- Turns a shaft's 90° swing into equal radial travel of three jaws, drives them both ways and stops them at both ends. One per gripper, 1,200 a year.
- Datum: shaft axis and the top of the spacer that the part sits on.
- Three rollers, 4.4 diameter, at 0°, 120° and 240°. They move from radius 8 (closed) to 11 (open) as the shaft turns anticlockwise, seen from above, and occupy heights −0.2 to 2.2.
- At assembly the rollers come down from above.
- Shaft 3.99 diameter, with a flat 1.6 from the axis that faces 135° when closed. It ends at 1.8; a 6 mm washer must clamp this part, not the shaft.
- Room: 31 diameter, from −1.8 to 2.4. A 9 mm hole in the middle of the ceiling takes the washer and its bolt's head.
- Torque up to 0.145 N·m, 180 cycles a minute, greased for life.

Three rollers on one shaft suggest a flat disc with three closed slots, since a closed slot both pushes and pulls. The disc is 2 mm thick, so it stands 0.2 mm above the shaft's end for the washer and 0.4 mm below the ceiling.

Each slot follows a single arc and is 4.5 mm wide, 0.1 mm over the roller. The swing uses up the disc: between the end of one slot and the start of the next 1.2 mm is left, or 0.6 mm at the chamfered top. The 29.5 mm diameter leaves a 1.5 mm rim outside the slots.

The blank and rough slots are laser-cut from DC01. Slots and bore are then milled in one set-up, so all three jaws share a centre. Case hardening, 0.2 mm deep, gives the flanks a wearing skin over a tough core. A 0.3 mm chamfer on the upper edges leads the rollers in.

The model, in FreeCAD:

```python
"""Cam. Three closed slots drive the jaws both ways; their ends stop the stroke, and their upper edges lead the rollers in."""

import math
import FreeCAD as App
import Part
from FreeCAD import Vector

JAW_COUNT = 3
STROKE = 3
PIN_R = 8  # the jaw pins' circle, closed
SWING = 90  # of the shaft
LEAD_IN = 0.3
BEARING_BORE = 4
JOURNAL_D = BEARING_BORE - 0.01  # the shaft, a push fit in its ball bearings
VANE_ANGLE = 180 - SWING / 2  # the way the shaft's flat faces, jaws closed
SHAFT_FLAT = 1.6
CAM_D = 29.5
CAM_T = 2
PIN_ROLLER_D = 4.4
SLOT_PLAY, CAM_BORE_PLAY = 0.1, 0.06  # both outlast the hardening; the shaft's torque keeps each roller on one flank
CAM_SLOT_W = PIN_ROLLER_D + SLOT_PLAY
Z = Vector(0, 0, 1)


def polar(r, angle):
    return Vector(r * math.cos(math.radians(angle)), r * math.sin(math.radians(angle)), 0)


def cam_track():
    """Start, middle and end of the first slot: one arc, which lifts the pin half its stroke in half the swing."""
    return [polar(PIN_R + part * STROKE, -part * SWING) for part in (0, 0.5, 1)]


def cam_bore():
    bore = Part.makeCylinder((JOURNAL_D + CAM_BORE_PLAY) / 2, CAM_T)
    corner = Vector(SHAFT_FLAT + CAM_BORE_PLAY / 2, -BEARING_BORE / 2, 0)
    flat = Part.makeBox(BEARING_BORE, BEARING_BORE, CAM_T, corner)
    return bore.cut(flat).rotated(Vector(), Z, VANE_ANGLE)


def cam_slot():
    track = cam_track()
    centre = Part.Arc(*track).toShape().Curve.Center
    half = CAM_SLOT_W / 2
    radial = [(p - centre).normalize() * half for p in track]
    outer = [p + r for p, r in zip(track, radial)]
    inner = [p - r for p, r in zip(track, radial)]
    # the track runs clockwise, so its round ends point opposite ways
    start_tip = track[0] + Vector(-radial[0].y, radial[0].x, 0)
    end_tip = track[2] + Vector(radial[2].y, -radial[2].x, 0)
    wire = Part.Wire([
        Part.Arc(outer[0], outer[1], outer[2]).toShape(),
        Part.Arc(outer[2], end_tip, inner[2]).toShape(),
        Part.Arc(inner[2], inner[1], inner[0]).toShape(),
        Part.Arc(inner[0], start_tip, outer[0]).toShape(),
    ])
    return Part.Face(wire).extrude(Vector(0, 0, CAM_T))


cam = Part.makeCylinder(CAM_D / 2, CAM_T)
slot = cam_slot()
for i in range(JAW_COUNT):
    cam = cam.cut(slot.rotated(Vector(), Z, i * 360 / JAW_COUNT))
cam = cam.cut(cam_bore())

# the slots' upper edges: the rim and the bore have their centres near the axis
slot_edges = [
    e for e in cam.Edges
    if e.BoundBox.ZMin > CAM_T / 2
    and math.hypot(e.CenterOfMass.x, e.CenterOfMass.y) > BEARING_BORE
]
cam = cam.makeChamfer(LEAD_IN, slot_edges)

result = cam
Part.show(result)
```
